This plate is the underside of a small classroom robot; x runs back from the robot's front and y to its far side, in mm. A controller board stands on it on four M3 studs, 5 long, at (83.0, −23.5), (34.7, −22.3), (77.9, 28.5) and (49.9, 28.5), and five M3 screws pass up through it at (4, 0), (67, −44), (91, −44), (55, 44) and (89, 44) into a housing that covers x 3 to 122 and y ±45, its front corners cut from (3, ±20) to (28, ±45). Stick-on feet, 11 across and 5 high, go at (23, −33), (6, 11), (30, 41), (116, 41) and (112, −37) and carry 3 N in all, mostly on two of them when the arm stretches out; the base may take 140 × 110 mm, and 3,000 are needed a year.

Everything here is a hole position or an outline, so one flat laser cut in 2 mm acrylic makes the whole part, with no tooling.

The load is small. With 3 N midway between the far feet, 86 mm apart, the moment is 65 N mm. The load and both feet lie only 6 mm from the edge, so the full 94 mm width can't be counted on. If the 12 mm strip along that edge takes it all, the stress is about 8 MPa, against a strength of some 70 MPa for acrylic.

The sides lie at y ±47. This leaves 1.35 mm of sheet outside the screw holes at y ±44, and the plate stands 2 mm proud of the housing. The rear edge is flush with the housing at x 122. The front corners are cut at 45° to follow it, and all corners are rounded to 4 mm.

All nine holes are 3.3 mm, a free fit for M3. The studs stick out 3 mm below the sheet, so the 5 mm feet keep them 2 mm off the table.

The part in FreeCAD (millimetres):

```python
"""Lower deck."""

import math
import FreeCAD as App
import Part
from FreeCAD import Vector

T = 2
M3_HOLE = 3.3
DECK_L, DECK_R = 122, 4
NOSE_HALF = 20
LOWER_HALF, UPPER_HALF = 47, 45
UPPER_NOSE_X = 3
NEAR_SCREWS, FAR_SCREWS = (67, 91), (55, 89)
WALL_SCREWS = [(UPPER_NOSE_X + T / 2, 0), *[(x, T / 2 - UPPER_HALF) for x in NEAR_SCREWS], *[(x, UPPER_HALF - T / 2) for x in FAR_SCREWS]]
UNO_AT = (85.5, -37.5)
UNO_HOLES = [(13.97, 2.54), (15.24, 50.8), (66.04, 7.62), (66.04, 35.56)]


def polar(r, degrees):
    return r * math.cos(math.radians(degrees)), r * math.sin(math.radians(degrees))


def placed(points, at, turn=0):
    """Points of a part that is turned about z and set down at a place."""
    c, s = polar(1, turn)
    return [(at[0] + c * x - s * y, at[1] + s * x + c * y) for x, y in points]


def holes(points, d):
    return [Part.makeCylinder(d / 2, T, Vector(x, y, 0)) for x, y in points]


def deck_outline(nose_x, half):
    corner_x = nose_x + half - NOSE_HALF
    points = [(nose_x, -NOSE_HALF), (corner_x, -half), (DECK_L, -half), (DECK_L, half), (corner_x, half), (nose_x, NOSE_HALF)]
    return Part.Face(Part.makePolygon([Vector(x, y, 0) for x, y in points + points[:1]]))


def lower_deck_panel():
    panel = deck_outline(0, LOWER_HALF).extrude(Vector(0, 0, T))
    corners = [e for e in panel.Edges if e.BoundBox.ZLength > T / 2]
    panel = panel.makeFillet(DECK_R, corners)
    return panel.cut(holes(WALL_SCREWS + placed(UNO_HOLES, UNO_AT, 90), M3_HOLE))


result = lower_deck_panel()
Part.show(result)
```
